A shelf carrier lifts and turns 1,000 kg shelves on a round table, and this is the table's top, needed 2,000 times a year. Heights are below its top face. It bolts to a slewing ring 36 mm down, with a 378 mm bore and twelve M8 threads on a 404 mm circle. The shelf rests on rubber pads between radii 278 and 391.5 mm; with braking, its load acts up to 165 mm off the axis. Thinner pads, bearing nothing, cover the inside and must peel off by finger. A camera funnel with a 210 mm mouth screws on from below, 20 mm down, with four M4 screws on a 228 mm circle. The surrounding cover has a well of 397 mm radius; its floor is 29 mm down, with a lip at about 300 mm radius rising to 24 mm down. A guard hoop of 294 mm inner radius ends 25 mm down, and fingers must not pass over it.

The shelf presses well outside the ring's bolts, so the top is a ring of cantilevers. A356, sand cast and heat-treated to T6, gives a 6 mm deck with 24 ribs in one piece 784 mm across. The top, rim, ring seat and funnel seat are milled.

The load acts at a mean radius of 338 mm, 125 mm outside the hub. Centred, each rib takes 9,810 x 125 / 24 = 51 N m. With the load acting 165 mm off, the worst takes 1 + 2 x 165 / 338 = 1.98 times that, about 58 MPa at its root. The ribs are 8 mm thick. They are 24 mm deep at the hub and taper to 4 mm at the rim, which keeps them above the cover's lip.

A 3 mm pilot centres the disc in the ring. The M8 heads sink into 15 mm counterbores. A round rib ends 3 mm above the guard and closes the way to the gear. Six scoops in the centre hole's edge give a fingertip room under the inner pads.

The part in build123d (millimetres):

```python
"""Disc. z = 0 lies on the floor under the carrier; with the lift down, the disc's top face is at z = 270."""

import math
from build123d import *

HEIGHT = 275
DRAFT = 1
DISC_R = 392
EYE_R = 107
EYE_Z = 250
INNER_PADS = 6
OUTER_PAD_T = 5
DISC_Z = HEIGHT - OUTER_PAD_T
PLATE_Z = 190
PLATE_T = 12
PLATE_TOP = PLATE_Z + PLATE_T
GUARD_R = 294
GUARD_Z = 183
GUARD_H = 62
RING_RACE = 376
RING_H = 27
RING_STEP = 5
RING_BOLTS = 12
RING_OUTER_CIRCLE = 404
RING_TOP = PLATE_TOP + RING_STEP + RING_H
DECK_T, DISC_HUB, DISC_PILOT_L, DISC_RIM_Z, RIBS, RIB_T, RIB_Z, DISC_SCREW_Z = 6, (183, 213), 3, 259, 24, 8, 240, 256
RING_RIB_Z = GUARD_Z + GUARD_H + 3  # a round rib over the guard keeps fingers from the teeth
DISC_SINK = 15
SCOOP_D, SCOOP_R, SCOOP_DEEP = 22, 105, 12  # room for a fingertip under each inner pad's edge
EYE_WALL = 14
FUNNEL_CIRCLE = 228
FIT = 0.04  # comes off the pilot's radius
CUT, KEEP = Mode.SUBTRACT, Mode.INTERSECT
TAPER = math.tan(math.radians(DRAFT))


def polar(r, angle):
    return r * math.cos(math.radians(angle)), r * math.sin(math.radians(angle))


def circle_of(d, count, start=0):
    return [polar(d / 2, start + k * 360 / count) for k in range(count)]


def turned(points):
    """The solid that an outline of (r, z) sweeps about z."""
    with BuildPart() as part:
        with BuildSketch(Plane.XZ):
            Polygon(*points, align=None)
        revolve(axis=Axis.Z)
    return part.part


def rods(points, d, z0, z1):
    """Rounds along z at each (x, y)."""
    return [Solid.make_cylinder(d / 2, z1 - z0, Plane((x, y, z0))) for x, y in points]


DISC_SCREWS, FUNNEL_SCREWS = circle_of(RING_OUTER_CIRCLE, RING_BOLTS, 15), circle_of(FUNNEL_CIRCLE, 4, 45)
SCOOPS = circle_of(2 * SCOOP_R, INNER_PADS)
DISC_PILOT_R = (RING_RACE + 2 - 2 * FIT) / 2


def disc_casting(stock=0):
    """Deck, rim, eye, hub and ribs with their draft; stock lies on the faces that are milled."""
    top, under, (hub0, hub1), eye = DISC_Z + stock, DISC_Z - DECK_T, DISC_HUB, EYE_R + EYE_WALL
    foot = RING_TOP - DISC_PILOT_L - stock
    with BuildPart() as disc:
        with BuildSketch(Plane.XZ) as section:
            Polygon((EYE_R, top), (EYE_R + 0.8, EYE_Z - stock), (eye, EYE_Z - stock), (eye + 0.8, under), (hub0 - 1.5, under), (hub0, foot), (hub1, foot), (hub1 + 1.5, under),
                    (GUARD_R - 3.6, under), (GUARD_R - 3, RING_RIB_Z), (GUARD_R + 4, RING_RIB_Z), (GUARD_R + 4.6, under),
                    (DISC_R - 8.3, under), (DISC_R - 8, DISC_RIM_Z), (DISC_R + stock + 0.1, DISC_RIM_Z), (DISC_R + stock + 0.5, top), align=None)
            fillet(section.vertices().filter_by(lambda v: abs(v.Y - under) < 0.01), 3)
        revolve(axis=Axis.Z)
        with BuildPart(mode=Mode.PRIVATE) as rib:
            with BuildSketch(Plane.YZ.offset(hub1 - 5)) as tee:
                half = [(RIB_T / 2, RIB_Z), (RIB_T / 2 + 2 * TAPER * (under - RIB_Z), under), (RIB_T + 2, under), (RIB_T + 2, under + 1)]
                Polygon(*half, *[(-y, z) for y, z in reversed(half)], align=None)
                fillet(tee.vertices().filter_by(lambda v: abs(v.Y - under) < 0.01 and abs(v.X) < RIB_T), 3)
            extrude(amount=DISC_R - hub1 + 1)
            split(bisect_by=Plane((hub1, 0, RIB_Z), z_dir=(RIB_Z - DISC_RIM_Z - 1, 0, DISC_R - 8 - hub1)))
        with PolarLocations(0, RIBS, 180 / RIBS):
            add(rib.part)
    return disc.part


with BuildPart() as disc:
    add(disc_casting())
    Cylinder(DISC_R, 2 * HEIGHT, mode=KEEP)
    add(turned([(DISC_PILOT_R, RING_TOP), (DISC_HUB[1] + 3, RING_TOP), (DISC_HUB[1] + 3, RING_TOP - 5), (DISC_PILOT_R, RING_TOP - 5)]), mode=CUT)  # seat of the slewing ring
    add(rods(DISC_SCREWS, 9, RING_TOP, DISC_Z) + rods(FUNNEL_SCREWS, 4, EYE_Z, EYE_Z + 11), mode=CUT)
    add(rods(DISC_SCREWS, DISC_SINK, DISC_SCREW_Z, DISC_Z) + rods(SCOOPS, SCOOP_D, DISC_Z - SCOOP_DEEP, DISC_Z), mode=CUT)

result = disc.part
```
